Front hood of an optical module that plugs into a switch. It covers a sliding release strip and closes the outer side of two spring pockets as far back as x 6.2. Datum: nose face x 0, centre y 0, body underside z 0, mm.

- Room: x 0 to 15, 18.35 wide, z -5 to 10.
- Lies on a cover whose top is at z 9.3; held by M1.6 screws at x 13.1, y ±6.35. These and the flank screws have small 90 degree countersunk heads, 2.4 across, not the usual 3.0.
- Body flanks beside the port: x 0 to 6.2, leaning in by 1 degree from y ±8.55 at z -2 to ±8.42 at z 5.1, with M1.6 threads at x 1.6, z 3.5. Behind that the body fills the full width up to z 5.1.
- Strip: outer faces y ±8.15; its bridge, x 0.3 to 3.3, tops out at z 9.15 and slides 2.3 forward. A pull on the handle lifts it with about 4 N.
- Soft ears on the strip reach y ±9.0, x 3.2, z 5.25 to 6.9, and move with it.
- Indoor air, case up to 70 °C; 200,000 a year.

The strip leaves little wall. From its outer face at 8.15 to the module's side at 9.175 there is 1.0, and the strip needs running room. The sides are therefore about 0.6 to 0.8 thick, with 1 degree of draft inside. Zinc, hot-chamber cast and nickel plated, fills that, and two slides form the flanks.

- The roof is 0.7 thick, from z 9.3 to 10. It leaves 0.15 over the bridge and holds it down.
- Two legs, 6.1 long, reach down to z -2 over the body's flanks and close the front of the spring pockets. Behind them the skirts stop at z 5.2, just above the body.
- Notches 3.5 long, open to the front and the top, let the soft ears slide out with the strip.
- Four countersinks take flush M1.6 heads, two in the roof and two in the legs, so nothing stands out toward the next port.
- Each leg also has a window 1.2 square.

The model, in FreeCAD:

```python
"""Nose cap."""

from math import radians, tan
import FreeCAD as App
import Part
from FreeCAD import Vector

HALF = 18.35 / 2
NOSE = 15
NOSE_BOTTOM = -2
NOSE_TOP = 10
NOSE_SEAM = 5.1
COLLAR_TOP = 9.3
LEG, NOTCH, NOTCH_Y, CAP_FRONT, NICK = 6.1, 3.5, 7.2, 0.6, (1, 0.6, 0.4)
WINDOW_X, WINDOW_Z, WINDOW = 3.4, 0, 1.2
EDGE = 0.25
FIT = 0.1
CAP_INSIDE = 8.4
FINE_DRAFT = 1
HEAD = 2.4
HEAD_RIM = 0.1
CLEARANCE = 1.7
SCREW_Y = 6.35
NOSE_SCREW_X = 13.1
FLANK_SCREW_X = 1.6
FLANK_SCREW_Z = 3.5

X, Y, Z = Vector(1, 0, 0), Vector(0, 1, 0), Vector(0, 0, 1)


def span(x0, x1, y0, y1, z0, z1):
    """A box between its six faces."""
    return Part.makeBox(x1 - x0, y1 - y0, z1 - z0, Vector(x0, y0, z0))


def edges_along(shape, axis):
    """The edges of a shape that run parallel to an axis."""
    return [e for e in shape.Edges if abs(e.tangentAt(e.FirstParameter).dot(axis)) > 0.999]


def cap_inside(z):
    return CAP_INSIDE + (COLLAR_TOP - z) * tan(radians(FINE_DRAFT))


def countersunk(body, points, inward, depth):
    """Clearance holes for flush screws, from points on the surface inward."""
    rim = HEAD / 2 + HEAD_RIM
    for point in points:
        hole = Part.makeCylinder(CLEARANCE / 2, depth, point, inward)
        sink = Part.makeCone(rim, 0, rim, point, inward)  # 90 degrees
        body = body.cut(hole.fuse(sink))
    return body


SIDES = (-1, 1)
NOSE_SCREWS = [Vector(NOSE_SCREW_X, s * SCREW_Y, NOSE_TOP) for s in SIDES]

half = [
    (cap_inside(COLLAR_TOP), COLLAR_TOP),
    (cap_inside(NOSE_BOTTOM), NOSE_BOTTOM),
    (HALF, NOSE_BOTTOM),
    (HALF, NOSE_TOP),
]
outline = [Vector(0, y, z) for y, z in [*half, *[(-y, z) for y, z in reversed(half)]]]
cap = Part.Face(Part.makePolygon([*outline, outline[0]])).extrude(Vector(NOSE, 0, 0))
for z, radius in ((COLLAR_TOP, 0.3), (NOSE_TOP, EDGE)):
    corners = [e for e in edges_along(cap, X) if abs(e.CenterOfMass.z - z) < 1e-4]
    cap = cap.makeFillet(radius, corners)

# skirts behind the legs, and the legs' windows
skirts = span(LEG, NOSE + 1, -HALF, HALF, NOSE_BOTTOM - 1, NOSE_SEAM + FIT)
skirts = skirts.makeFillet(EDGE, edges_along(skirts, Y))
front = span(-1, CAP_FRONT, -HALF, HALF, NOSE_SEAM, NOSE_TOP)
windows = span(
    WINDOW_X - WINDOW / 2, WINDOW_X + WINDOW / 2,
    -HALF, HALF,
    WINDOW_Z - WINDOW / 2, WINDOW_Z + WINDOW / 2,
)
windows = windows.makeFillet(0.15, edges_along(windows, Y))
cap = cap.cut(skirts).cut(front).cut(windows)

# notches for the slider's shoulders
notch = span(-1, NOTCH, NOTCH_Y, HALF + 1, NOSE_SEAM, NOSE_SEAM + NOSE_TOP)
notch = notch.makeFillet(EDGE, edges_along(notch, Z))
cap = cap.cut(notch).cut(notch.mirror(Vector(), Y))

# a nick in the edge behind each notch
nick = span(0, NOTCH + NICK[0], HALF - NICK[1], HALF + 1, NOSE_TOP - NICK[2], NOSE_TOP)
nick = nick.makeFillet(EDGE, edges_along(nick, Z))
cap = cap.cut(nick).cut(nick.mirror(Vector(), Y))

cap = countersunk(cap, NOSE_SCREWS, Vector(0, 0, -1), 1)
for s in SIDES:
    flank = Vector(FLANK_SCREW_X, s * HALF, FLANK_SCREW_Z)
    cap = countersunk(cap, [flank], Vector(0, -s, 0), 1)

result = cap.removeSplitter()
Part.show(result)
```
